We need the fitting that joins a landing leg to a quadcopter's body plate. The datum is the point where the leg's axis meets the plate's outer face.

The plate is 2 mm thick. It has a 25.5 mm round opening at the datum, with a keyway 15 mm wide reaching 16.5 mm fore or aft, and 3.2 mm holes on a 24 mm square round it. Behind it are 24 mm to the next plate. The screws must be reached from outside.

The leg is a tube of 13.95 mm outside diameter. It leans 18° outward from square to the plate, and the skid's axis crosses it 187 mm from the datum. It must pull out for packing with a 2 mm hex key and must not turn under 0.65 N m.

A hard landing puts 28 N on the skid, 75 mm to one side of the leg: 2.6 N m of bending at the plate. Wet grass is normal. 800 a year.

Bending rules this piece, so the seat is long: 28 mm, two tube diameters. The 2.6 N m then puts roughly 90 N on each end of the tube, half of what a 14 mm seat would give. Only 16 mm stands outside; the rest runs through the plate into an offset cup behind it, where there is room.

I mill it from 6061-T6, which holds a close bore and a thread, and anodise it against wet. The collar is 20 mm round a 14 mm seat, with a shoulder that stops the tube.

A 31 mm square foot, 4 mm thick and tilted 18°, lies on the plate's inner face. Its four M3 threads let the screws enter from outside.

One slit runs in from the mouth and a second meets it 6 mm outside the datum. They free the inboard jaw for an M3 pinch screw; landings load the solid side. I expect about 2 N m of grip, to be tested. The pinch lug runs back to the foot as a rib.

The model, in CadQuery:

```python
"""Leg socket. The origin is the datum; z runs outward along the leg, so it points down in flight, and x points outboard."""

import cadquery as cq

LEG_TILT = 18
THICK_SHEET = 2
M3 = 3
M3_FREE = 3.4
LEAD_IN = 0.5
LEG_SEAT_D = 14
SEAT_LEDGE = 1.5  # the shoulder that the tube stops on
COLLAR_D = 20
LUG_T = 10
SPOT_D = 6
SLIT_W = 1
SAW_D = 40
FOOT_PITCH = 24
FOOT_W, FOOT_T, FOOT_FILLET, FOOT_BLEND = 31, 4, 3.5, 2
SOCKET_D, SOCKET_H, SOCKET_PINCH_Y, SOCKET_PINCH_Z = 20, 16, 11.5, 12.5
RIB_END, RIB_BLEND = 15, 3.5  # the pinch lug runs down to the foot as a rib
SOCKET_DEPTH = 2 * LEG_SEAT_D
CUP_X, CUP_H = -2.5, 9  # the seat ends in a cup under the foot, between the plates
JAW_Z = 6  # two slits meet at this height and free a jaw above the stiff foot
JAW_SAW_END, MOUTH_SAW_END_Y = (-19.7, -2), -11  # where the saw's centre stops, across and along the leg

FOOT_TOP = cq.Workplane(cq.Plane.XY().rotated((0, -LEG_TILT, 0))).workplane(offset=-THICK_SHEET).plane


def collar_section(diameter, lug_end, blend):
    """A collar with a lug toward +x, blended into it."""
    return (
        cq.Sketch()
        .circle(diameter / 2)
        .push([(lug_end / 2, 0)])
        .rect(lug_end, LUG_T)
        .reset()
        .clean()
        .vertices(cq.selectors.BoxSelector((0.1, -LUG_T, -1), (diameter / 2 - 0.1, LUG_T, 1)))
        .fillet(blend)
        .reset()
    )


def tube_seat(diameter, depth):
    """The room of a tube's seat that goes down from the origin: lead-in, bore, shoulder, and the way on through."""
    r, through = diameter / 2, 2 * depth
    return (
        cq.Workplane("XZ")
        .polyline([(0, 0), (0, -through), (r - SEAT_LEDGE, -through), (r - SEAT_LEDGE, -depth), (r, -depth), (r, -LEAD_IN), (r + LEAD_IN, 0)])
        .close()
        .revolve(360, (0, 0, 0), (0, 1, 0))
    )


def pinch_hole():
    """The room of a pinch screw that comes from +z: spot face, free hole down to the slit, thread beyond it."""
    return (
        cq.Workplane("XY")
        .cylinder(COLLAR_D, M3 / 2)
        .union(cq.Workplane("XY").circle(M3_FREE / 2).extrude(LUG_T / 2))
        .union(cq.Workplane("XY").workplane(offset=LUG_T / 2).circle(SPOT_D / 2).extrude(LUG_T / 2))
    )


section = collar_section(SOCKET_D, RIB_END, RIB_BLEND)
seat = tube_seat(LEG_SEAT_D, SOCKET_DEPTH).translate((0, 0, SOCKET_H))
pinch = pinch_hole().rotate((0, 0, 0), (0, 1, 0), -90).translate((0, -SOCKET_PINCH_Y, SOCKET_PINCH_Z))
sole = cq.Workplane(FOOT_TOP).workplane(offset=-FOOT_T).plane

# collar and rib
socket = (
    cq.Workplane("XY")
    .workplane(offset=-SOCKET_H)
    .placeSketch(section)
    .extrude(2 * SOCKET_H)
    .rotate((0, 0, 0), (0, 0, 1), -90)
    .cut(cq.Workplane(FOOT_TOP).rect(2 * FOOT_W, 2 * FOOT_W).extrude(-2 * SOCKET_H))
)
socket = socket.edges("|X").edges("<Y").fillet(RIB_END - SOCKET_PINCH_Y)

# foot, oversize until its blend is in
socket = socket.union(cq.Workplane(sole).rect(2 * FOOT_W, 2 * FOOT_W).extrude(FOOT_T))
foot_face = socket.faces(cq.selectors.DirectionSelector(FOOT_TOP.zDir)).val()
socket = socket.newObject(foot_face.innerWires()[0].Edges()).fillet(FOOT_BLEND)
socket = socket.cut(
    cq.Workplane(sole)
    .rect(FOOT_W - 2 * FOOT_FILLET, FOOT_W - 2 * FOOT_FILLET)
    .offset2D(FOOT_FILLET)
    .moveTo(0, 0)
    .rect(3 * FOOT_W, 3 * FOOT_W)
    .extrude(FOOT_T + 2 * FOOT_BLEND)
)

# cup
socket = socket.union(cq.Workplane(sole).moveTo(CUP_X, 0).circle(SOCKET_D / 2).extrude(-CUP_H))

# tapped M3
socket = socket.cut(
    cq.Workplane(sole).rarray(FOOT_PITCH, FOOT_PITCH, 2, 2).circle(M3 / 2).extrude(FOOT_T + FOOT_BLEND)
)

socket = socket.cut(seat).cut(pinch)

# slit down from the mouth
socket = socket.cut(
    cq.Workplane("YZ")
    .moveTo(MOUTH_SAW_END_Y - SAW_D / 2, JAW_Z + SAW_D / 2)
    .slot2D(2 * SAW_D, SAW_D)
    .extrude(SLIT_W / 2, both=True)
)

# cross slit under the inboard jaw; a landing loads the other side
socket = socket.cut(
    cq.Workplane("XY")
    .workplane(offset=JAW_Z)
    .moveTo(JAW_SAW_END[0], JAW_SAW_END[1] - SAW_D / 2)
    .slot2D(2 * SAW_D, SAW_D, 90)
    .extrude(SLIT_W)
)

result = socket
```
